Three paraffin baths stand in a steel oven, each on a 230 V heater mat stuck to its underside. I want a soft bed between the mats and the oven's floor, so that no mat is pinched on bare steel.

Measured inside, the floor is 391.6 mm wide and 338 mm deep, and folds up at both sides with a 1.2 mm inside radius. A 10 mm wax pipe comes through it, centred 130.8 mm from the left wall and 68 mm from the front. The filled baths weigh about 20 kg together, and each mat covers 104 x 294 mm. The mats run at up to 75 °C for years, with some spilt wax. 400 sets a year.

Silicone sheet stays soft at 75 °C for years, insulates electrically and doesn't mind wax. The load is light: 200 N over three mats of 104 x 294 mm is 0.002 MPa, so a soft grade keeps its thickness. I use 5 mm. It slows the heat a little, but the still air under the oven does more, so I count the pad as a bed and not as lagging.

One sheet under all three baths is simpler to lay than three strips. It measures 388 x 332 mm, which leaves 1.8 mm at each side, enough to lie flat clear of the folds' 1.2 mm radius, and 3 mm at front and back. Those gaps are for a cold sheet: from 20 to 75 °C a loose one would grow about 5 mm in width, more than the 3.6 mm to spare, and could ripple or climb the folds. So the pad is glued to the oven's floor all over, with silicone adhesive. A 14 mm hole gives the wax pipe 2 mm all round. The outline is flat and plain, so a steel-rule die cuts it in one stroke.

CAD program (OpenSCAD, mm):

```openscad
// Oven pad, drawn where it lies in the cabinet: x = 0 is the cabinet's middle, y runs to the rear from the doors' faces, z up from the ground.
//
// Inside, the oven's left wall is at x = -316.8, its front at y = 61 and its floor at z = 448.2.

$fn = 96;
eps = 0.01;

light = 1.2;
oven_x = [-318, 76];
oven_y = [60, 400];
oven_z = 447;
oven_middle = (oven_x[0] + oven_x[1]) / 2;
pad_t = 5;
pad_z = oven_z + light;
bath_pitch = 130;
waste_line = [oven_middle - bath_pitch / 2, 129];
line_d = 10;

module block(x, y, z) {
    translate([x[0], y[0], z[0]])
        cube([x[1] - x[0], y[1] - y[0], z[1] - z[0]]);
}

difference() {
    block([oven_x[0] + 3, oven_x[1] - 3], [oven_y[0] + 4, oven_y[1] - 4], [pad_z, pad_z + pad_t]);
    translate([waste_line[0], waste_line[1], pad_z - eps])
        cylinder(d = line_d + 4, h = pad_t + 2 * eps);
}
```
